Design the member of a milling toolholder that sits in a BT30 spindle and carries an ER16 collet and its M22 × 1.5 clamping nut, 5,000 a year, with coolant passing through. In mm from the gauge plane, it needs a 7:24 taper behind (31.75 at the plane, 48.4 long, its end taking a stud with a 12.5 pilot 7 deep, then M12 to 24), and ahead a 46 flange from 2 to 22, a 60° groove at 13.6 (mouth 8, root 38), two opposite slots 16.1 wide with floors 16.3 off axis, and at 59.7 the collet's 16 mouth, 8° a side with 22 of room and 0.01 run-out to the taper. The nut's 28 skirt reaches back to 46.3, 10 mm shanks enter 30 with an M10 stop screw behind, clamping thrusts 17 kN into the seat, and cutting pushes 1 kN sideways at 70.

The taper and the collet seat must share an axis, so I make one piece, turned from 42CrMo4 bar, hardened to 45 HRC and ground. Both mouths of the bore carry 60° centres for that grinding, and a 31 mm collar lets the wheel run out between taper and flange.

The neck is 28 mm across, level with the nut, and 2.7 times stiffer than one at the thread's 22 mm. A 3 mm fillet joins it to the flange. Its shoulder is at 44.4 mm, 1.9 mm clear of the nut's skirt. The thread relief, 19.8 mm across, is the weakest section in bending: 1 kN on 25.6 mm gives about 38 MPa.

At 22 mm deep the seat's cone would be 9.8 mm across and stop a 10 mm shank. I end it at 19.6 mm in a 10.5 mm bore, 32 mm deep. The M10 thread follows, open to a 10.2 mm passage that is also the M12's tapping size.

The part in FreeCAD (millimetres):

```python
"""Body. z = 0 is the gauge plane and the taper points up, so what lies ahead of the plane has negative z."""

import math
import FreeCAD as App
import Part
from FreeCAD import Vector

GAUGE_D, TAPER, TAPER_L = 31.75, 7 / 24, 48.4
COLLAR_D, COLLAR_RAMP = 31, 0.6
FLANGE_D, FLANGE_BACK, FLANGE_FRONT = 46, -2, -22
GROOVE_D, GROOVE_W, GROOVE_Z, GROOVE_ANGLE = 38, 8, -13.6, 30  # the angle is each flank's
SLOT_W, SLOT_FLOOR, SLOT_L, SLOT_CHAMFER = 16.1, 16.3, 17, 0.5
EDGE_R, ROOT_R, EDGE_BREAK = 1, 0.5, 0.3
CENTRE_ANGLE = 60  # both mouths of the bore are centres for grinding
PILOT_D, PILOT_L, PILOT_CHAMFER = 12.5, 5.5, 0.6
UNDERCUT_D, UNDERCUT_W = 13, 1.5  # ends the counterbore at 7
STUD_M = 12
STUD_DEPTH = 28
PASSAGE_D, PASSAGE_DEPTH = 10.2, 60  # coolant passage
COLLET_OUT = 10.3
GAUGE_LENGTH = 70  # gauge plane to the nut's face, with an open collet
NECK_D, NECK_R, NECK_EDGE_R = 28, 3, 0.5
NOSE_M = 22
THREAD_L = 13
RELIEF_D, RELIEF_W = 19.8, 2.3  # thread relief
SEAT_D, SEAT_ANGLE = 16, 8
CLEAR_D, CLEAR_DEPTH = 10.5, 32  # carries the collet's room on past its 22 of depth, and passes a 10 mm shank
STOP_M = 10
TIP_D = GAUGE_D - TAPER * TAPER_L
ROOT_W = GROOVE_W - (FLANGE_D - GROOVE_D) * math.tan(math.radians(GROOVE_ANGLE))
SLOT_EDGE = (FLANGE_D**2 - SLOT_W**2) ** 0.5 / 2
NOSE_Z = COLLET_OUT - GAUGE_LENGTH
NOSE_CHAMFER = (NOSE_M - RELIEF_D) / 2
THREAD_END = NOSE_Z + THREAD_L
NECK_END = THREAD_END + RELIEF_W
SEAT_L = (SEAT_D - CLEAR_D) / 2 / math.tan(math.radians(SEAT_ANGLE))


def half_section(*points):
    """A face to revolve about z, from (diameter, z) or (diameter, z, corner radius) points."""
    corners = [Vector(d / 2, 0, z) for d, z, *_ in points]
    edges = []
    last = corners[-1]  # the last corner is a sharp one
    for i, (d, z, *radius) in enumerate(points):
        corner = corners[i]
        if radius:
            r = radius[0]
            back = (corners[i - 1] - corner).normalize()
            ahead = (corners[(i + 1) % len(corners)] - corner).normalize()
            half_angle = back.getAngle(ahead) / 2
            reach = r / math.tan(half_angle)
            start, end = corner + back * reach, corner + ahead * reach
            middle = corner + (back + ahead).normalize() * (r / math.sin(half_angle) - r)
            edges.append(Part.LineSegment(last, start).toShape())
            edges.append(Part.Arc(start, middle, end).toShape())
            last = end
        else:
            edges.append(Part.LineSegment(last, corner).toShape())
            last = corner
    return Part.Face(Part.Wire(edges))


# Taper, collar, flange, neck and threaded nose
body = half_section(
    (0, TAPER_L), (TIP_D, TAPER_L, EDGE_R), (GAUGE_D, 0),
    (COLLAR_D, -COLLAR_RAMP), (COLLAR_D, FLANGE_BACK, ROOT_R),
    (FLANGE_D, FLANGE_BACK, EDGE_R),
    # V groove for the tool changer's gripper
    (FLANGE_D, GROOVE_Z + GROOVE_W / 2), (GROOVE_D, GROOVE_Z + ROOT_W / 2, ROOT_R),
    (GROOVE_D, GROOVE_Z - ROOT_W / 2, ROOT_R), (FLANGE_D, GROOVE_Z - GROOVE_W / 2),
    (FLANGE_D, FLANGE_FRONT, EDGE_R),
    (NECK_D, FLANGE_FRONT, NECK_R), (NECK_D, NECK_END, NECK_EDGE_R),
    (RELIEF_D, NECK_END, ROOT_R), (RELIEF_D, THREAD_END + NOSE_CHAMFER, ROOT_R), (NOSE_M, THREAD_END),
    (NOSE_M, NOSE_Z + NOSE_CHAMFER), (RELIEF_D, NOSE_Z), (0, NOSE_Z),
).revolve(Vector(0, 0, 0), Vector(0, 0, 1), 360)

# From the small end: centre, the stud's pilot, undercut and thread, and the coolant passage
centre_slope = math.tan(math.radians(CENTRE_ANGLE / 2))
top, down = Vector(0, 0, TAPER_L), Vector(0, 0, -1)
for tool in (
    Part.makeCone(PILOT_D / 2 + PILOT_CHAMFER, PILOT_D / 2, PILOT_CHAMFER / centre_slope, top, down),
    Part.makeCylinder(PILOT_D / 2, PILOT_L, top, down),
    Part.makeCylinder(STUD_M / 2, STUD_DEPTH, top, down),
    Part.makeCylinder(PASSAGE_D / 2, PASSAGE_DEPTH, top, down),
    Part.makeCylinder(UNDERCUT_D / 2, UNDERCUT_W, Vector(0, 0, TAPER_L - PILOT_L), down),
):
    body = body.cut(tool)

# From the nose: collet seat, centre, clearance bore and stop thread
nose, up = Vector(0, 0, NOSE_Z), Vector(0, 0, 1)
centre_r = SEAT_D / 2 + EDGE_BREAK
for tool in (
    Part.makeCone(SEAT_D / 2, CLEAR_D / 2, SEAT_L, nose, up),
    Part.makeCone(centre_r, CLEAR_D / 2, (centre_r - CLEAR_D / 2) / centre_slope, nose, up),
    Part.makeCylinder(CLEAR_D / 2, CLEAR_DEPTH, nose, up),
    Part.makeCylinder(STOP_M / 2, TAPER_L - PASSAGE_DEPTH - NOSE_Z, nose, up),
):
    body = body.cut(tool)

# Two drive slots with round ends and chamfered sides
slot_top = FLANGE_BACK + SLOT_L
slot_end = FLANGE_BACK - SLOT_L
a = Vector(SLOT_FLOOR, -SLOT_W / 2, slot_end + SLOT_W / 2)
b = Vector(SLOT_FLOOR, -SLOT_W / 2, slot_top)
c = Vector(SLOT_FLOOR, SLOT_W / 2, slot_top)
d = Vector(SLOT_FLOOR, SLOT_W / 2, slot_end + SLOT_W / 2)
slot = Part.Face(Part.Wire([
    Part.LineSegment(a, b).toShape(),
    Part.LineSegment(b, c).toShape(),
    Part.LineSegment(c, d).toShape(),
    Part.Arc(d, Vector(SLOT_FLOOR, 0, slot_end), a).toShape(),
])).extrude(Vector(FLANGE_D / 2, 0, 0))
for angle in (0, 180):
    body = body.cut(slot.rotated(Vector(0, 0, 0), Vector(0, 0, 1), angle))
for x in (-SLOT_EDGE, SLOT_EDGE):
    for y in (-SLOT_W / 2, SLOT_W / 2):
        diamond = Part.makePolygon([
            Vector(x + SLOT_CHAMFER, y, 0), Vector(x, y + SLOT_CHAMFER, 0),
            Vector(x - SLOT_CHAMFER, y, 0), Vector(x, y - SLOT_CHAMFER, 0),
            Vector(x + SLOT_CHAMFER, y, 0)])
        body = body.cut(Part.Face(diamond).extrude(Vector(0, 0, GROOVE_Z)))

result = body.removeSplitter()
Part.show(result)
```
